Each driven wheel of a 15 kg indoor robot needs a housing that hangs under the chassis plate and carries the axle, whose axis lies 22.5 mm below the plate. Measured outward from the housing's inner end: a motor flange with a 23 mm spigot and M4 threads 19.5 mm either side of the axis lies on that end; a 20 mm coupling runs from 3 to 28 mm, with a set screw to reach at 22.5 mm; two 10 x 26 x 8 bearings sit at 32 to 40 and 50 to 58 mm; a cap with four 3.4 mm holes on a 35 mm circle closes the outer end at 60 mm. The plate has 5.5 mm holes 18 mm either side of the axis at 21 and 50 mm, and 4 mm locating holes 36 mm apart at 35.5 mm. The wheel, centred at 77 mm, brings 76 N and 3 N m. Ten are needed a year.

The two bearings must share one axis, so both sit in a single 26 mm bore, 28 mm deep and open at the outer end. It steps down to 23 mm, which stops the inner bearing and clears the coupling. With 76 N at 77 mm, the outer bearing takes 76 x 41/18 = 173 N, which aluminium carries easily. I mill the block from 6061 bar, 50 x 45 x 60 mm, and tumble it.

The motor flange's screws come in from the outer end. Wells of 7.5 mm take their heads down to 29 mm from the inner end, so M4 x 35 screws reach the flange. That leaves 2.75 mm to the bearing seat and 1.75 mm to the side.

The top face has four M5 threads and two reamed 4 mm holes. One has a 6.5 mm recess for the collar of a diamond pin. An 8 mm hole in the same face lets a key reach the coupling's set screw on the bench, before the chassis covers it.

The part in build123d (millimetres):

```python
"""Drive block. z runs outward along the axle from the block's inner end, and y is up. BLOCK_AT, COUPLING_AT and BEARING_AT count from the robot's middle."""

import math
from functools import cache
from build123d import *

Y = Vector(0, 1, 0)
SIDES = (1, -1)
PITCH = {3: 0.5, 4: 0.7, 5: 0.8}
CLEAR = {3: 3.4, 4: 4.5, 5: 5.5}
CHASSIS_Z = 85
WHEEL_D = 125
AXLE_Z = WHEEL_D / 2
BLOCK_AT, BLOCK_L, BLOCK_W, BLOCK_H, BLOCK_BORE = 83, 60, 50, 2 * (CHASSIS_Z - AXLE_Z), 23
BLOCK_SCREWS = [(s * 18, z) for s in SIDES for z in (21, 50)]
BLOCK_DOWELS = [(s * 18, 35.5) for s in SIDES]
DOWEL_D = 4
DOWEL_DEPTH = 8
DIAMOND_RECESS = (6.5, 2)
FLANGE_SCREWS, FLANGE_SCREW_AT, FLANGE_SCREW_ROOM = [(s * 19.5, 0) for s in SIDES], 29, 7.5
COUPLING_AT = 86
COUPLING_L = 25
COUPLING_SCREW = 5.5
BEARING_D = 26
BEARING_W = 8
SPACER_L = 10
BEARING_AT = (115, 115 + BEARING_W + SPACER_L)
SEAT_DEPTH = BLOCK_AT + BLOCK_L - BEARING_AT[0]
CAP_PCD = 35
LEAD_IN = 0.5


def circle(pcd, start=45, count=4):
    return [(pcd / 2 * math.cos(a), pcd / 2 * math.sin(a)) for a in (math.radians(start + k * 360 / count) for k in range(count))]


def aim(at, way, across=None):
    """A place whose z points along way."""
    return Plane(Vector(at), x_dir=across, z_dir=Vector(way)).location


def turned(*profile):
    """A round body from its half section (radius, z)."""
    with BuildPart() as body:
        with BuildSketch(Plane.XZ):
            Polygon(*profile, align=None)
        revolve(axis=Axis.Z)
    return body.part


def rod(d, z0, z1, bore=0):
    return turned((bore / 2, z0), (d / 2, z0), (d / 2, z1), (bore / 2, z1))


def pilot_depth(d, depth):
    return depth + 3 * PITCH[d]


@cache
def tapped(d, depth):
    """A blind tapped hole, down from its mouth, with the pilot and the drill's point."""
    r, end = (d - PITCH[d]) / 2, pilot_depth(d, depth)
    return turned((0, 0), (d / 2, 0), (d / 2, -depth), (r, -depth), (r, -end), (0, -end - 0.6 * r))


@cache
def reamed(d, depth):
    """A blind dowel hole, down from its mouth, with the pilot and the drill's point."""
    r = d / 2 - 0.1
    return turned((0, 0), (d / 2, 0), (d / 2, -depth), (r, -depth), (r, -depth - 1), (0, -depth - 1 - 0.6 * r))


SET_SCREW_AT = (COUPLING_AT + COUPLING_SCREW, COUPLING_AT + COUPLING_L - COUPLING_SCREW)
KEY_HOLE_D, BLOCK_THREADS = 8, {3: 8, 5: 11}


@cache
def make_drive_block():
    with BuildPart() as block:
        Box(BLOCK_W, BLOCK_H, BLOCK_L, align=(Align.CENTER, Align.CENTER, Align.MIN))
        bore, seat = BLOCK_BORE / 2, BEARING_D / 2
        add(turned((0, 0), (bore + LEAD_IN, 0), (bore, LEAD_IN), (bore, BLOCK_L - SEAT_DEPTH), (seat, BLOCK_L - SEAT_DEPTH), (seat, BLOCK_L - LEAD_IN), (seat + LEAD_IN, BLOCK_L), (0, BLOCK_L)), mode=Mode.SUBTRACT)
        with Locations([(x, y, BLOCK_L) for x, y in circle(CAP_PCD)]):
            add(tapped(3, BLOCK_THREADS[3]), mode=Mode.SUBTRACT)
        with Locations([(x, y, BLOCK_L) for x, y in FLANGE_SCREWS]):
            CounterBoreHole(CLEAR[4] / 2, FLANGE_SCREW_ROOM / 2, BLOCK_L - FLANGE_SCREW_AT)
        with Locations([aim((x, BLOCK_H / 2, z), Y) for x, z in BLOCK_SCREWS]):
            add(tapped(5, BLOCK_THREADS[5]), mode=Mode.SUBTRACT)
        with Locations([aim((x, BLOCK_H / 2, z), Y) for x, z in BLOCK_DOWELS]):
            add(reamed(DOWEL_D, DOWEL_DEPTH), mode=Mode.SUBTRACT)
        with Locations([aim((x, BLOCK_H / 2, z), Y) for x, z in BLOCK_DOWELS[1:]]):
            add(rod(DIAMOND_RECESS[0], -DIAMOND_RECESS[1], 0), mode=Mode.SUBTRACT)
        # The key reaches the coupling's set screw through here
        add(aim((0, 0, SET_SCREW_AT[1] - BLOCK_AT), Y) * rod(KEY_HOLE_D, 0, BLOCK_H), mode=Mode.SUBTRACT)
    return block.part


result = make_drive_block()
```
